Inside a vacuum chamber, a cage of optics rests on one support at each end. Each support is fixed in a side port's bore, whose wall may not be drilled. Depths are from the port's face, heights from its axis.

- Bore 73, ending 16.8 deep at the bottom. Two grooves, 2 wide and 1.2 deep, start at depths 3 and 8; the land between them is 3 wide.
- A second piece grips the land's outer side. Its two M3 screws, 16 apart and 31.5 below the axis, reach 6.5 past the land's inner side.
- The cage ends at depth 37.5 in a tongue 22 wide, 4 thick and 6 long, its underside 31.5 below the axis. Two M3 screws from above, 13 apart, hold it at depth 34.3.
- The cage is lowered in blind from above.
- Light fills a 50 mm circle round the axis.
- Load: 250 N downwards. No trapped gas; bake at 120 °C. 100 a year.

The groove is the only hold, so this piece hooks into it with a lip 1.7 thick and 1.1 high that bears on the land's inner side. From there it runs 29.3 inwards as a post. It has the bore's own radius underneath and lies on the bore until that ends.

The flat top is 26 below the axis, clear of the light. The post is 30 wide. With 250 N at its tip, bending is worst at the saddle's root, 10 back, where the 4.4 floor alone would see 2,500/72 = 35 MPa.

The tip has a saddle 22.1 wide with its floor 31.5 below the axis, so the tongue has 0.1 of play. Lead-ins of 1.5 guide a cage that comes down blind.

The saddle's threads run right through and trap nothing. The two jaw threads are blind, tapped 8 deep, and need vented screws. It is milled from 316L, blackened against stray light; silvered screws won't seize in it.

CAD program (OpenSCAD, mm):

```openscad
// Inner jaw.

$fn = 96;
eps = 0.01;

M3_D = 3;
M3_CORE = 2.5;
DRILL_POINT = 118;
HOLE_CHAMFER = 0.3;
LARGE_REACH = 111.5;
LARGE_BORE = 73;
LARGE_GROOVE = 8;
LARGE_GROOVE_DEPTH = 1.2;
BRACKET_T = 9.5;
BRACKET_Y = 64.5;
TONGUE_W = 22;
JAW_TOP = 26;
JAW_W = 30;
JAW_PLAY = 0.1;
JAW_LIP_T = 1.7;
JAW_SCREW_DROP = 31.5;
JAW_SCREW_PITCH = 16;
JAW_TAPPED = 8;
JAW_DRILLED = 10;
SADDLE_DROP = 31.5;
SADDLE_L = 10;
SADDLE_CORNER = 3.5;
SADDLE_LEAD = 1.5;
SADDLE_PLAY = 0.1;  // across the tongue
POST_PLAY = 0.2;    // behind the bracket
POST_SCREW_PITCH = 13;
POST_SCREW_BACK = 3.2;
LAND_Y = LARGE_REACH - LARGE_GROOVE;  // the land's inner face
POST_REACH = LAND_Y - BRACKET_Y - BRACKET_T - POST_PLAY;

cheek = (TONGUE_W + SADDLE_PLAY) / 2;


// The room of a blind tapped hole below z = 0.
module tapped_hole(d, core_d, tapped, drilled, mouth = HOLE_CHAMFER) {
    major = d / 2;
    core = core_d / 2;
    point = drilled + core / tan(DRILL_POINT / 2);
    rotate_extrude()
        polygon([
            [0, eps], [major + mouth, eps], [major + mouth, 0], [major, -mouth],
            [major, -tapped], [core, -tapped], [core, -drilled], [0, -point]
        ]);
}

// A flat-topped segment that lies in the port's bore, with a lip for the groove.
// The port's axis is z, x points down, and the land's inner face is z = 0.
module groove_jaw(low, high, lip) {
    bore = LARGE_BORE / 2;
    intersection() {
        union() {
            translate([0, 0, low])
                cylinder(r = bore, h = high - low, $fn = 360);
            translate([0, 0, lip])
                cylinder(r = bore + LARGE_GROOVE_DEPTH - JAW_PLAY, h = JAW_LIP_T, $fn = 360);
        }
        translate([JAW_TOP, -JAW_W / 2, -LARGE_BORE / 2])
            cube([bore, JAW_W, LARGE_BORE]);
    }
}

// The saddle's room from x = low to high, with corner radii r1 and r2 at its ends.
module saddle(low, high, r1, r2) {
    hull()
        for (y = [-1, 1], z = [-1, 1])
            translate([low, y * (cheek - SADDLE_CORNER), -POST_REACH + z * (SADDLE_L - SADDLE_CORNER)])
                rotate([0, 90, 0])
                    cylinder(r1 = r1, r2 = r2, h = high - low);
}

// The chamfer along the flat top's edge at the post's tip.
module nose() {
    rotate([90, 0, 0])
        linear_extrude(JAW_W + 2 * eps, center = true)
            polygon([
                [JAW_TOP - eps, -POST_REACH - eps],
                [JAW_TOP + SADDLE_LEAD + eps, -POST_REACH - eps],
                [JAW_TOP - eps, SADDLE_LEAD - POST_REACH + eps]
            ]);
}

difference() {
    groove_jaw(-POST_REACH, 0, -JAW_LIP_T);

    saddle(JAW_TOP, SADDLE_DROP, SADDLE_CORNER, SADDLE_CORNER);
    saddle(JAW_TOP - eps, JAW_TOP + SADDLE_LEAD, SADDLE_CORNER + SADDLE_LEAD + eps, SADDLE_CORNER);
    nose();

    for (side = [-1, 1]) {
        translate([SADDLE_DROP - 1, side * POST_SCREW_PITCH / 2, POST_SCREW_BACK - POST_PLAY - POST_REACH])
            rotate([0, 90, 0])
                cylinder(d = M3_D, h = LARGE_BORE / 2);
        translate([JAW_SCREW_DROP, side * JAW_SCREW_PITCH / 2, 0])
            tapped_hole(M3_D, M3_CORE, JAW_TAPPED, JAW_DRILLED);
    }
}
```
